A torsion spring centres the swinging squeegee of a cleaning robot, and this part holds the spring's legs on the fixed side. Datum: the underside of a 4 mm steel plate, with distances down from it and rearward from the vertical swing axis.

The two straight legs point rearward and end 80 mm from the axis. They are 5 mm wire, 51 mm apart over their outsides, centred 10.75 and 35.5 mm down. Both press outward. At full swing one of them pushes with up to 165 N.

The plate has two 5.5 mm holes, 24 mm apart across the machine and 77 mm behind the axis, for screws from above. Nobody can hold a nut below. A fork on the moving side sweeps a circle of 69 mm radius round the axis, up to 5 mm below the plate, and its prong must pass freely. Wet area; 300 a year.

The legs push outward, so the part needs only two walls and a top: a U opening downward, bent from 20 × 4 mm flat bar in 304. Its inside width is 51 mm, so both wires bear on the walls with the squeegee straight and there is no slack in the middle.

The walls reach 40 mm down, 2 mm past the lower wire. That wire is the worst case: 165 N × 31.5 mm = 5.2 N m on a section of 20 × 4 mm gives 97 MPa.

The part covers 67 to 87 mm behind the axis, so 13 mm of each leg lies inside it. The 4 mm top leaves 1 mm over the passing prong. A thicker one would touch it.

Two M5 threads are tapped straight into the top, so the screws need no nuts.

The model, in CadQuery:

```python
"""Spring anchor. Z points up, with the plate's underside at Z = 210; Y points rearward from the screws' line, which is 77 behind the swing axis."""

import cadquery as cq

PLATE_T = 4
UNDER_Z = 210
POST_Z = 160
SWIVEL_TOP = POST_Z + 12
CENTRING_WIRE = 5
CENTRING_R = 23
CENTRING_HALF = CENTRING_R + CENTRING_WIRE / 2
ANCHOR_SCREWS = [(-12, 0), (12, 0)]

WIDTH = 20
TIPS_Z = SWIVEL_TOP - 2
HEIGHT = UNDER_Z - TIPS_Z
BEND_R = 1.25 * PLATE_T  # inside radius


def block(half, height, r):
    """A block standing on the legs' tips, with its upper edges rounded."""
    return (
        cq.Workplane("XY", origin=(0, 0, TIPS_Z))
        .box(2 * half, WIDTH, height, centered=(True, True, False))
        .edges("|Y and >Z")
        .fillet(r)
    )


result = (
    block(CENTRING_HALF + PLATE_T, HEIGHT, BEND_R + PLATE_T)
    .cut(block(CENTRING_HALF, HEIGHT - PLATE_T, BEND_R))
    .faces(">Z")
    .workplane(origin=(0, 0, UNDER_Z))
    .pushPoints(ANCHOR_SCREWS)
    .hole(5, PLATE_T)
)
```
